- Drops granular welding flux onto the joint just ahead of a submerged arc.
- Datum: the end of the welding wire's contact tip. The tube stands upright beside the wire, 34 mm from it.
- An insulating clamp holds it: 19.2 mm bore, 25.4 mm wide, middle 151 mm above the datum, with one nylon-tipped M5 screw. The tube slides in it to set the flux depth.
- Flux arrives by gravity through a valve with a 15 mm bore and a hose with a 19 mm bore, pushed over the tube's top.
- A live contact tube, 20.6 mm across, stands on the wire's line.
- Heat and a strong magnetic field from 800 A.
- 120 a year.

Flux must not choke on its way down, so the bore should be no smaller than the valve's 15 mm. Tube 19.05 mm outside with a 2 mm wall gives 15.05 mm, fits the clamp's 19.2 mm bore and takes the 19 mm hose directly. It needs no fitting, only a straight cut at each end.

Steel would be cheaper, but it would draw the arc's magnetic field to one side. Brass doesn't, and it stands the heat better than plastic.

It is 175 mm long. The lower end sits 22 mm above the tip's end as set, low enough to pile flux round the arc. The upper end stands 33 mm above the clamp, which leaves room to push the hose on. The plain outside lets it slide up or down when a deeper or thinner layer is wanted.

Between the tube and the live contact tube there is 34 - 9.5 - 10.3 = 14 mm of air.

The model, in CadQuery:

```python
"""Flux tube, upright on the z axis. z = 0 lies 32.7 mm below the end of the contact tip."""

import cadquery as cq

ROD = 19.05
FLUX_WALL = 2
FLUX_TUBE_Z = (55, 230)

result = (
    cq.Workplane("XY", origin=(0, 0, FLUX_TUBE_Z[0]))
    .circle(ROD / 2)
    .circle(ROD / 2 - FLUX_WALL)
    .extrude(FLUX_TUBE_Z[1] - FLUX_TUBE_Z[0])
)
```
